Chain oil goes into a harvester head's tank through an opening in its upright side, a 4 mm sheet of mild steel with a 29 mm hole. We need the piece that gives this hole a thread for the bought plug: M27x2, thread 11 mm long, sealing under a hexagon 32 mm across flats. From the hole's centre it is 28 mm to the tank's sloping top edge and 36 mm to the wall behind. The tank isn't pressurised, but the plug is opened often, by gloved hands with a spanner, among chips and mud. 120 are needed a year.

Four millimetres of sheet would hold only two turns of an M27x2 thread. A separate ring, 10 mm long, gives five.

It is turned from tube and threaded right through. Mild steel suits it because it is welded to the tank's side round its outside. The plug's last millimetre passes into the 29 mm hole, which clears its thread.

The outside is 38 mm. A hexagon of 32 mm across flats measures 37 mm over its corners, so the whole plug lands on the end face. The wall outside the thread is 5.5 mm, and 9 mm of tank side remains between neck and sloping edge for the weld. The thread must be kept free of paint.

The model, in FreeCAD:

```python
"""Filler neck."""

import FreeCAD as App
import Part
from FreeCAD import Vector

NECK_D = 38
NECK_L = 10
PLUG_THREAD = 27

neck = Part.makeCylinder(NECK_D / 2, NECK_L)
hole = Part.makeCylinder(PLUG_THREAD / 2, NECK_L + 2, Vector(0, 0, -1))

result = neck.cut(hole)
Part.show(result)
```
